Between a water cannon's tilt swivel and its nozzle, the flow has to turn through a right angle in very little room. Take the crossing of the two axes as datum.

The swivel's aluminium spigot ends 45 mm from it, with a 62 mm bore and an outside of 74.8 mm. The nozzle's aluminium collar starts 60 mm from it on the other axis, also with a 62 mm bore, and is 76 mm outside. Both joints are permanent.

40 L/s pass at up to 8 bar. Pressure lost here shortens the jet, so keep the loss low. The jet pushes back along the nozzle's axis with 1,600 N. Outdoors, with frost and heat. Make 60 a year.

The 45 mm to the spigot sets the bend's radius, only 0.73 of the bore. In such a tight bend the water leaves the inner wall and loses pressure. I can't widen the bend, so I split it.

A curved vane, 4 mm thick on a 39 mm radius, runs through 74 degrees of the turn, 80 with its ends. It parts the flow into two channels that are each narrower for their radius. Its ends are round, and it thickens by 1 degree a side away from the middle plane, so that the core box can open.

That shape means casting: A356 in sand, parted on the plane of the centreline, with the vane cast in. The outside is 76 mm, to match the collar, which makes the wall 7 mm.

Strength is no issue. The jet's 1,600 N at 45 mm bends the spigot's end with 72 N m, about 3 MPa. What the vane really saves has to be measured with water.

The part in OpenSCAD (millimetres):

```openscad
// Outlet elbow.

$fn = 180;
eps = 0.01;

LOOP_BORE = 62;  // the same as in the swivel's spigot and the nozzle's collar
TILT_V = 135;
SPIGOT_END = 90;
COLLAR_Z = 60;

OUTLET_D = 76;
OUTLET_R = TILT_V - SPIGOT_END;

// the turning vane in the outlet elbow
VANE_R = 39;
VANE_T = 4;
VANE_ARC = 74;
VANE_DRAFT = 1;

module outlet_body(d, more = 0) {
    // the bend
    translate([OUTLET_R, OUTLET_R, 0])
        rotate([0, 0, 180])
            rotate_extrude(angle = 90)
                translate([OUTLET_R, 0])
                    circle(d = d);

    // the straight run to the collar
    translate([0, OUTLET_R - eps, 0])
        rotate([-90, 0, 0])
            cylinder(d = d, h = COLLAR_Z - OUTLET_R + more + eps);

    if (more > 0)
        translate([OUTLET_R - eps, 0, 0])
            rotate([0, 90, 0])
                cylinder(d = d, h = more + eps);
}

// Thinnest at z = 0, with draft towards both sides.
module vane() {
    h = OUTLET_D / 2;
    r = VANE_T / 2;
    r_end = r + h * tan(VANE_DRAFT);

    translate([OUTLET_R, OUTLET_R, 0]) {
        rotate([0, 0, 225 - VANE_ARC / 2])
            rotate_extrude(angle = VANE_ARC)
                translate([VANE_R, 0])
                    polygon([
                        [-r_end, -h], [r_end, -h], [r, 0],
                        [r_end, h], [-r_end, h], [-r, 0]
                    ]);

        // round ends
        for (side = [-1, 1])
            rotate([0, 0, 225 + side * VANE_ARC / 2])
                translate([VANE_R, 0, 0])
                    rotate_extrude($fn = 48)
                        polygon([[0, -h], [r_end, -h], [r, 0], [r_end, h], [0, h]]);
    }
}

// A cast-in vane, with round ends and draft for the core box, parts the tight bend into two easy ones.
module outlet_passage(more) {
    difference() {
        outlet_body(LOOP_BORE, more);
        vane();
    }
}

difference() {
    outlet_body(OUTLET_D);
    outlet_passage(1);
}
```
